This is a welding robot's elbow. Datum: its level axis, in the middle plane.

The elbow reducer enters from the arm's side, joint face 74 mm out: 133 flange seated 26 inside, 113 pilot, sixteen M5 on 123. Its motor mounts opposite, 60 inside that face: 80 pilot, four M6 on 100.

The forearm's roll axis points ahead, 90 mm up. Its hub runs in two 55 × 13 bearings, 72 to 85 and 111 to 124 ahead, under 1.8 kN each. A 146.4 mm gear turns 124 to 138.1 ahead. A 19.6 mm pinion meshes 81 mm from the roll axis, 9 degrees above level, away from the arm. Its motor plate bolts on from behind, 119 ahead. A 152.8 mm seal carrier and 190 mm cover close the front, 145 ahead.

A stop on the arm's side, at 100 radius, 25.5 degrees above ahead, takes 5.5 kN. The arm's lugs that strike it sweep to 114 radius and reach in to 74 out. The outside also carries a hose bracket on two M4, a cable clip on one M4, a ring eye on M6, a reference plate on two M6 70 apart, and four spare M5 on top; a 4 mm slot in the joint face takes the key that sets zero. Grease-tight, 200 yearly.

Two drives cross here, and their axes must stay square. One A356 sand casting holds both, milled from several sides; welding up so many seats would take the fitters longer and distort.

A 150 mm barrel surrounds the elbow reducer and leaves 7.5 mm of wall round its 135 mm well, and 6 mm at the well's floor, where the barrel tapers. A 190 mm drum in front holds the gear chamber, bored to 153 mm so that it also centres the seal carrier. A 12 mm gusset and a deep block tie drum to barrel, and pockets behind the drum save mass.

The roll bearings sit in bores 0.01 mm under size, entered from both ends against a shoulder of 49 mm bore. The boss round the rear one is 68 mm.

An ear at the side carries the pinion's motor plate. Its two dowel holes are reamed together with the bearing seats, which fixes the 81 mm gear centres. A cast key, 18 × 22 mm, takes the stop's blow, and plugged ports fill and vent the grease.

CAD program (CadQuery, mm):

```python
"""Elbow housing."""

from math import cos, radians, sin, tan
import cadquery as cq

WAYS = {"+X": (1, 0, 0), "-X": (-1, 0, 0), "+Y": (0, 1, 0), "-Y": (0, -1, 0), "+Z": (0, 0, 1), "-Z": (0, 0, -1)}
# sketches in (x, y) along z, in (x, z) along -y, in (y, z) along x
PLAN, SIDE, END = cq.Plane.named("XY"), cq.Plane.named("XZ"), cq.Plane.named("YZ")


class Holes:
    """Holes of one size. Each seat lies on the face, with its z pointing out of the metal."""

    def __init__(self, seats, d, depth, kind="drill", fine=0):
        self.seats = seats
        self.d = d
        self.depth = depth
        self.kind = kind  # drill, tap (always blind) or ream
        self.fine = fine  # pitch of a fine thread

    @property
    def pitch(self):
        return self.fine or PITCH.get(self.d)


def on(way, level, points=((0, 0),)):
    """Seats on the face that looks along way; the points give the two other coordinates."""
    k = "XYZ".index(way[1])
    return [cq.Plane((*p[:k], level, *p[k:]), (0, 1, 0) if k == 0 else (1, 0, 0), WAYS[way]) for p in points]


def at(plane, points, z=0, flip=False):
    """Seats at points of a plane, z above it."""
    return [cq.Plane(plane.toWorldCoords((*p, z)), plane.xDir, plane.zDir * (-1 if flip else 1)) for p in points]


def raised(plane, z):
    """The plane moved by z along its normal."""
    return at(plane, [(0, 0)], z)[0]


def polar(r, angle, centre=(0, 0)):
    return (centre[0] + r * cos(radians(angle)), centre[1] + r * sin(radians(angle)))


def spoke(plane, r, angle, z=0):
    """A seat over the plane, r from its z axis, whose x points outward."""
    outward = plane.xDir * cos(radians(angle)) + plane.yDir * sin(radians(angle))
    return cq.Plane(plane.toWorldCoords((*polar(r, angle), z)), outward, plane.zDir)


def radial(plane, r, angle, z=0):
    """A seat on a cylinder round the plane's z, which looks outward."""
    seat = spoke(plane, r, angle, z)
    return cq.Plane(seat.origin, seat.zDir, seat.xDir)


def circle_of(count, pcd, start=0):
    return [polar(pcd / 2, start + 360 * k / count) for k in range(count)]


def grid(us, vs):
    return [(u, v) for u in us for v in vs]


def box(u0, u1, v0, v1, r=0):
    return [(u0, v0, r), (u1, v0, r), (u1, v1, r), (u0, v1, r)]


def moved(corners, du, dv):
    return [(c[0] + du, c[1] + dv, *c[2:]) for c in corners]


ELBOW_RISE = 90  # the elbow's axis up to the roll axis
DRAFT, CAST_R = 1.2, 3
LEAD_IN = 0.5
DOWEL_GRIP, BEARING_GRIP = 0.02, 0.01  # a dowel's hole and a bearing's seat are this much under size
ZERO_WIDTH, ZERO_DEPTH, ZERO_RUN = 4, 3, (-3, 14)
PITCH = {3: 0.5, 4: 0.7, 5: 0.8, 6: 1, 8: 1.25, 10: 1.5, 16: 2}
TAP_DRILL = {3: 2.5, 4: 3.3, 5: 4.2, 6: 5, 8: 6.8, 10: 8.5, 16: 14}
RUN_OUT = 2  # pitches of drilled hole under a blind thread
POINT = 0.182  # length of a 140 degree drill point, in diameters


class Frame:
    def __init__(self, square, pilot, pcd, screw):
        self.square = square
        self.pilot = pilot
        self.pcd = pcd
        self.screw = screw


MEDIUM = Frame(84, 80, 100, 6)
RV_BODY_D = 113
RV_BACK = -38
RV_SEAT = -26
RV_MOTOR = -60
RV_SCREWS = circle_of(16, 123, 11.25)
RV_WELL_D = 135
RV_PORT = -35


def case_holes(joint):
    return Holes(at(joint, RV_SCREWS, RV_SEAT), 5, 11.5, "tap")


def motor_holes(joint, frame):
    return Holes(at(joint, circle_of(4, frame.pcd, 45), RV_MOTOR, flip=True), frame.screw, 14, "tap")


def port_holes(seats, reach, passage=4):
    """A grease port: a thread for the plug and a passage behind it."""
    return [Holes(seats, 8, 10.5, "tap", fine=1), Holes(seats, passage, reach)]


def barrel_fill(joint, barrel_d, angle):
    """A fill port on a boss of a barrel, between the case's screws."""
    r = barrel_d / 2 + 2
    return port_holes([radial(joint, r, angle, RV_PORT)], r - RV_BODY_D / 2 + 2)


MOTOR_BOSS_RIM = 2
GAUGE_HALF = 45
GAUGE_WIDTH = 24
GAUGE_PITCH = 70
ELBOW_FACE = 74
ELBOW_JOINT = raised(SIDE, ELBOW_FACE)
ROLL = (0, ELBOW_RISE)  # the roll axis, in (y, z)
ROLL_AXIS = at(END, [ROLL])[0]
DRUM_D, DRUM_FRONT, DRUM_BACK, DRUM_FLAT = 190, -145, -84, 35
CHAMBER_D, CHAMBER_FLOOR, EAR_BACK = 153, -123.5, -119
EAR = [(20, 45), (121, 45, 6), (121, 160, 6), (20, 162)]
ELBOW_BARREL_D, ELBOW_SIDE, ELBOW_SWEEP_R = 150, 68, 118
ELBOW_BARREL_BACK, ELBOW_INNER, ELBOW_WEB = 26, 30, 12
ELBOW_BLOCK = [(0, -73), (-56, -74, 20), (-89, -56, 20), (-108, 10), (-108, 66), (-50, 52), (-10, 30)]
ELBOW_RIB = [(-58, -72, 2), (-89, -56, 20), (-108, 10), (-96, 10), (-80, -48, 12), (-54, -62, 2)]
ELBOW_GUSSET = [(-90, 45), (-20, 45), (-20, 60), (-38, 78, 30), (-84, 142), (-90, 142)]
ELBOW_POCKETS = [[(-50, 134, 6), (27, 131, 6), (27, 167, 6), (-30, 167, 10)], [(-8, 14, 6), (27, 18, 6), (27, 52, 6), (-8, 48, 6)],
                 [(-56, 66, 6), (-37, 66, 6), (-37, 122, 6), (-56, 122, 6)], [(-88, 86, 5), (-70, 86, 5), (-70, 136, 4), (-80, 122, 5)]]
ELBOW_PAD, ELBOW_PAD_Z = [(-141, -37), (-81, -37), (-81, DRUM_FLAT), (-141, DRUM_FLAT)], 187
ELBOW_LEDGE = [(-40, 30, 2), (47, 30, 2), (47, 71, 12), (-40, 71, 2)]
ELBOW_LUG, HOSE_PAD, ELBOW_LUG_Y = box(-144, -122, 138, 160, 2), box(-144.5, -112, 72, 92, 4), -95
EYE_ANGLE = 60
ELBOW_EYE = raised(cq.Plane((0, -39, 0), (0, 1, 0), (cos(radians(EYE_ANGLE)), 0, sin(radians(EYE_ANGLE)))), ELBOW_BARREL_D / 2 + 4)
ELBOW_GAUGE_X, ELBOW_GAUGE_Y = 79, -55
ELBOW_BUFFER_SEAT, ELBOW_BUFFER_T, ELBOW_KEY = spoke(SIDE, 100, 154.5, ELBOW_SIDE), 20, box(-9, 9, -11, 11, 5)
ELBOW_ZERO = spoke(ELBOW_JOINT, RV_WELL_D / 2, 0)
MODULE = 1
PINION_TEETH = 17
WHEEL_TEETH = 145
PINION_ANGLE = 9
PINION = polar(MODULE * (PINION_TEETH + WHEEL_TEETH) / 2, PINION_ANGLE, ROLL)
PINION_POCKET_D = 21
ROLL_OD = 55
ROLL_WIDTH = 13
ROLL_BEARINGS = (-124, -85)
ROLL_BOSS_D, ROLL_BOSS_BACK, ROLL_SHOULDER_D = 68, ROLL_BEARINGS[1] + ROLL_WIDTH, 49
RING_SCREWS = circle_of(8, 179, 22.5)
MOTOR_PLATE_SCREWS = grid((6, 28), (-49, 49))
MOTOR_PLATE_DOWELS = [(-17, 43), (-6, -51)]
HOSE_SCREWS = [(-137, 82), (-120, 82)]
ELBOW_HOLES = {
    "case": case_holes(ELBOW_JOINT),
    "motor": motor_holes(ELBOW_JOINT, MEDIUM),
    "ring": Holes(on("-X", DRUM_FRONT, [(u, ELBOW_RISE + v) for u, v in RING_SCREWS]), 4, 9, "tap"),
    "motor plate": Holes(on("+X", EAR_BACK, moved(MOTOR_PLATE_SCREWS, *PINION)), 5, 9.5, "tap"),
    "dowels": Holes(on("-X", DRUM_FRONT, moved(MOTOR_PLATE_DOWELS, *PINION)), 5 - DOWEL_GRIP, EAR_BACK - DRUM_FRONT, "ream"),
    "gauge": Holes(on("+X", ELBOW_GAUGE_X, grid((ELBOW_GAUGE_Y,), (-GAUGE_PITCH / 2, GAUGE_PITCH / 2))), 6, 10, "tap"),
    "clip": Holes(on("-Z", EAR[0][1], [(-136, 91)]), 4, 9, "tap"),
    "pad": Holes(on("+Z", ELBOW_PAD_Z, grid((-128, -90), (-28.5, 28.5))), 5, 9, "tap"),
    "hose": Holes(on("-Y", ELBOW_LUG_Y, HOSE_SCREWS), 4, 10, "tap"),
    "buffer": Holes([raised(ELBOW_BUFFER_SEAT, ELBOW_BUFFER_T)], 8, 16, "tap"),
    "eye": Holes([ELBOW_EYE], 6, 10.5, "tap")}
ELBOW_FILL = barrel_fill(ELBOW_JOINT, ELBOW_BARREL_D, 270)
CHAMBER_PORT_X = -133  # the roll gears are filled at the pinion, and vent at the chamber's foot
CHAMBER_PORTS = [port_holes(on("+Y", EAR[1][0], [(CHAMBER_PORT_X, PINION[1])]), EAR[1][0] - PINION[0] - PINION_POCKET_D / 2 + 2),
                 port_holes([radial(ROLL_AXIS, DRUM_D / 2, 270, CHAMBER_PORT_X)], (DRUM_D - CHAMBER_D) / 2 + 2)]
ELBOW_PORTS = [*ELBOW_FILL, *CHAMBER_PORTS[0], *CHAMBER_PORTS[1]]


def outline(plane, corners):
    """A closed wire on the plane through corners (u, v) or (u, v, radius)."""
    points = [cq.Vector(c[0], c[1]) for c in corners]
    path = cq.Workplane(plane)
    for k, (p, corner) in enumerate(zip(points, corners)):
        r = corner[2] if len(corner) > 2 else 0
        back, ahead = (points[k - 1] - p).normalized(), (points[(k + 1) % len(points)] - p).normalized()
        half = back.getAngle(ahead) / 2
        start = p + back * (r / tan(half))
        path = path.lineTo(start.x, start.y) if k else path.moveTo(start.x, start.y)
        if r:
            middle = p + (back + ahead).normalized() * (r * (1 / sin(half) - 1))
            end = p + ahead * (r / tan(half))
            path = path.threePointArc((middle.x, middle.y), (end.x, end.y))
    return path.close()


def prism(plane, corners, start, end, taper=0):
    """Extrudes an outline from start to end along the plane's z; with taper it narrows toward end."""
    return outline(raised(plane, start), corners).extrude(end - start, taper=taper)


def turned(plane, profile):
    """Revolves an outline in (radius, z) about the plane's z."""
    section = cq.Plane(plane.origin, plane.xDir, plane.yDir * -1)
    return outline(section, profile).revolve(360, (0, 0, 0), (0, 1, 0))


def rod(plane, d, start, end, taper=0):
    return turned(plane, [(0, start), (d / 2, start), (d / 2 - abs(end - start) * tan(radians(taper)), end), (0, end)])


def bore(plane, d, mouth, floor, lead=LEAD_IN):
    """The tool for a seat with a lead-in at its mouth."""
    way = 1 if floor > mouth else -1
    return turned(plane, [(0, mouth), (d / 2 + lead, mouth), (d / 2, mouth + way * lead), (d / 2, floor), (0, floor)])


def drills(row):
    """The tools for a row of holes."""
    profile = [(0, 0), (row.d / 2, 0), (row.d / 2, -row.depth)]
    if row.kind == "tap":
        d = row.d - row.fine if row.fine else TAP_DRILL[row.d]
        depth = row.depth + RUN_OUT * row.pitch
        profile += [(d / 2, -row.depth), (d / 2, -depth), (0, -depth - POINT * d)]
    else:
        profile += [(0, -row.depth)]
    tool = turned(PLAN, profile).val()
    return cq.Compound.makeCompound([tool.moved(cq.Location(seat)) for seat in row.seats])


def blend(body, way, level, r):
    """Fillets the roots of all that stands on the flat faces which look along way at that level."""
    normal, k = cq.Vector(*WAYS[way]), "XYZ".index(way[1])
    solid = body.findSolid()

    def is_floor(face):
        return face.geomType() == "PLANE" and face.normalAt().dot(normal) > 0.9999 and abs(face.Center().toTuple()[k] - level) < 0.001

    def is_root(edge):
        middle, across = edge.positionAt(0.5), normal.cross(edge.tangentAt(0.5))
        return any(solid.isInside(middle + (normal + across * side) * 0.2) for side in (-1, 1))

    return body.faces().filter(is_floor).edges().filter(is_root).fillet(r)


def motor_boss(frame):
    half = frame.square / 2 + MOTOR_BOSS_RIM
    return box(-half, half, -half, half, frame.square / 6)


motor_side = ELBOW_FACE + RV_MOTOR
drum = (
    turned(ROLL_AXIS, [(0, DRUM_FRONT), (DRUM_D / 2, DRUM_FRONT), (DRUM_D / 2, DRUM_BACK, 5), (0, DRUM_BACK)])
    .union(prism(PLAN, ELBOW_PAD, ELBOW_RISE + 70, ELBOW_PAD_Z))
    .cut(prism(END, box(DRUM_FLAT, 130, -20, 200), EAR_BACK, 0))
    .union(prism(END, EAR, DRUM_FRONT, EAR_BACK))
    .union(prism(SIDE, ELBOW_LUG, 55, -ELBOW_LUG_Y - 4))
    .union(prism(SIDE, HOSE_PAD, 85, -ELBOW_LUG_Y))
    .cut(rod(SIDE, 2 * ELBOW_SWEEP_R, ELBOW_SIDE, 110, taper=-3))
)
barrel = turned(SIDE, [(0, ELBOW_BARREL_BACK), (58, ELBOW_BARREL_BACK), (68, 33), (ELBOW_BARREL_D / 2, 52),
                       (ELBOW_BARREL_D / 2, ELBOW_FACE - 2), (ELBOW_BARREL_D / 2 - 2, ELBOW_FACE), (0, ELBOW_FACE)])
gauge_pad = moved(box(-GAUGE_WIDTH / 2, GAUGE_WIDTH / 2, -GAUGE_HALF, GAUGE_HALF), ELBOW_GAUGE_Y, 0)
elbow = (
    drum
    .union(rod(ROLL_AXIS, ROLL_BOSS_D, DRUM_BACK - 1, ROLL_BOSS_BACK))
    .union(prism(SIDE, ELBOW_BLOCK, ELBOW_INNER, ELBOW_SIDE))
    .union(prism(SIDE, ELBOW_RIB, ELBOW_INNER, -DRUM_FLAT + 1))
    .union(prism(SIDE, ELBOW_GUSSET, ELBOW_SIDE - ELBOW_WEB, ELBOW_SIDE))
    .union(prism(SIDE, motor_boss(MEDIUM), 40, motor_side, DRAFT))
    .union(barrel)
    .union(prism(SIDE, ELBOW_LEDGE, 64, 46, DRAFT))
    .union(rod(ELBOW_EYE, 14, -14, 0))
    .union(rod(ELBOW_FILL[0].seats[0], 16, -14, 0))
    .union(prism(END, gauge_pad, 48, ELBOW_GAUGE_X))
    .union(prism(ELBOW_BUFFER_SEAT, ELBOW_KEY, 0, ELBOW_BUFFER_T, DRAFT))
)
for pocket in ELBOW_POCKETS:
    elbow = elbow.cut(prism(END, pocket, DRUM_BACK + 4, EAR_BACK + 2, 2))
for way, level in (("+X", EAR_BACK + 2), ("+Y", -ELBOW_BARREL_BACK), ("+Y", ELBOW_WEB - ELBOW_SIDE)):
    elbow = blend(elbow, way, level, CAST_R)

# The well, pilot bore and motor bore of the cycloidal joint
elbow = (
    elbow
    .cut(bore(ELBOW_JOINT, RV_WELL_D, 0, RV_SEAT))
    .cut(bore(ELBOW_JOINT, RV_BODY_D, RV_SEAT, RV_BACK - 1))
    .cut(bore(ELBOW_JOINT, MEDIUM.pilot, RV_MOTOR, RV_BACK - 1))
)

zero_slot = (
    cq.Workplane(ELBOW_ZERO)
    .center(sum(ZERO_RUN) / 2, 0)
    .slot2D(ZERO_RUN[1] - ZERO_RUN[0] + ZERO_WIDTH, ZERO_WIDTH)
    .extrude(-ZERO_DEPTH)
)
elbow = (
    elbow
    .cut(bore(ROLL_AXIS, CHAMBER_D, DRUM_FRONT, CHAMBER_FLOOR))
    .cut(rod(at(END, [PINION])[0], PINION_POCKET_D, DRUM_FRONT, EAR_BACK))
    .cut(rod(ROLL_AXIS, ROLL_SHOULDER_D, CHAMBER_FLOOR, ROLL_BOSS_BACK))
    .cut(bore(ROLL_AXIS, ROLL_OD - BEARING_GRIP, CHAMBER_FLOOR, ROLL_BEARINGS[0] + ROLL_WIDTH))
    .cut(bore(ROLL_AXIS, ROLL_OD - BEARING_GRIP, ROLL_BOSS_BACK, ROLL_BEARINGS[1]))
    .cut(zero_slot)
)
for row in (*ELBOW_HOLES.values(), *ELBOW_PORTS):
    elbow = elbow.cut(drills(row))

result = elbow
```
